A player's joystick, push button and credit display sit on the sloping top of an arcade console, 284 mm wide, with 145 mm along the slope before the cabinet wall. From the middle of the lower edge, M3 screws enter the console's 20 mm wide side flanges at (±131, 13 and 131); the joystick centres on (−65, 68) with M4 fixings 44 x 80 mm apart, its 9 mm lever tilting 12 degrees about a point 14 mm below the underside, the 28 mm button on (10, 68), and the 52 x 26 mm display on (88, 72) with M4 fixings 24 mm above and below its middle. Hands may push with 100 N, spilled drinks and cleaners are daily events, no fixing of the controls should be open to players, and 200 are needed a year.

Wear, drinks and cleaners call for 304 stainless steel. A flat laser-cut plate places every opening in one operation; tumbling and polishing remove sharp edges.

The plate is 284 x 144 x 2 mm with 3 mm corners. Between the side flanges it spans 244 mm. A 100 N push in the middle gives 100 x 244 / 4 = 6,100 N mm. Across the button's hole 116 mm of width remains: 6,100 / (116 x 2² / 6) = 79 MPa. The plate sags about 1.6 mm; at 1.5 mm thick it would be nearly 4.

The lever sweeps about 16 mm at the top face, so a 24 mm hole leaves 4 mm all round. The button gets 28.3 mm and the display 52.4 x 26.4 mm. Six 4 mm holes take flush clinch studs for joystick and display, so players find no screw heads there. Four 3.4 mm holes take the deck's own screws.

The part in CadQuery (millimetres):

```python
"""Control deck."""

import cadquery as cq

CLEAR = {3: 3.4, 3.5: 4, 4: 4.5, 4.2: 4.5, 5: 5.5, 6: 6.6, 8: 9}  # clearance holes, ISO 273
CONSOLE_WIDTH = 284
PLATE_T = 2
DECK_LENGTH = 144
DECK_SCREWS = [(x, s) for x in (-131, 131) for s in (13, 131)]
STICK_AT, BUTTON_AT, DISPLAY_AT = (-65, 68), (10, 68), (88, 72)  # across and up the deck
STICK_HOLE = 24
STICK_STUDS = (44, 80)
BUTTON_HOLE = 28
DISPLAY_WINDOW, DISPLAY_STUDS = (52, 26), 48


def grid(pitch, at=(0, 0)):
    return [(at[0] + i * pitch[0] / 2, at[1] + j * pitch[1] / 2) for i in (-1, 1) for j in (-1, 1)]


def window(at, size, r, play=0):
    return (
        cq.Workplane("XY")
        .center(*at)
        .rect(size[0] + 2 * play, size[1] + 2 * play)
        .extrude(PLATE_T)
        .edges("|Z")
        .fillet(r)
    )


def holes(points, d):
    return cq.Workplane("XY").pushPoints(points).circle(d / 2).extrude(PLATE_T)


DISPLAY_SPOTS = [(DISPLAY_AT[0], DISPLAY_AT[1] + k * DISPLAY_STUDS / 2) for k in (-1, 1)]


def make_control_deck():
    return (
        cq.Workplane("XY")
        .center(0, DECK_LENGTH / 2)
        .rect(CONSOLE_WIDTH, DECK_LENGTH)
        .extrude(PLATE_T)
        .edges("|Z")
        .fillet(3)
        .cut(holes(DECK_SCREWS, CLEAR[3]))
        .cut(holes([STICK_AT], STICK_HOLE))
        .cut(holes([BUTTON_AT], BUTTON_HOLE + 0.3))
        .cut(holes(grid(STICK_STUDS, STICK_AT) + DISPLAY_SPOTS, 4))  # flush clinch studs
        .cut(window(DISPLAY_AT, DISPLAY_WINDOW, 1, 0.2))
    )


result = make_control_deck()
```
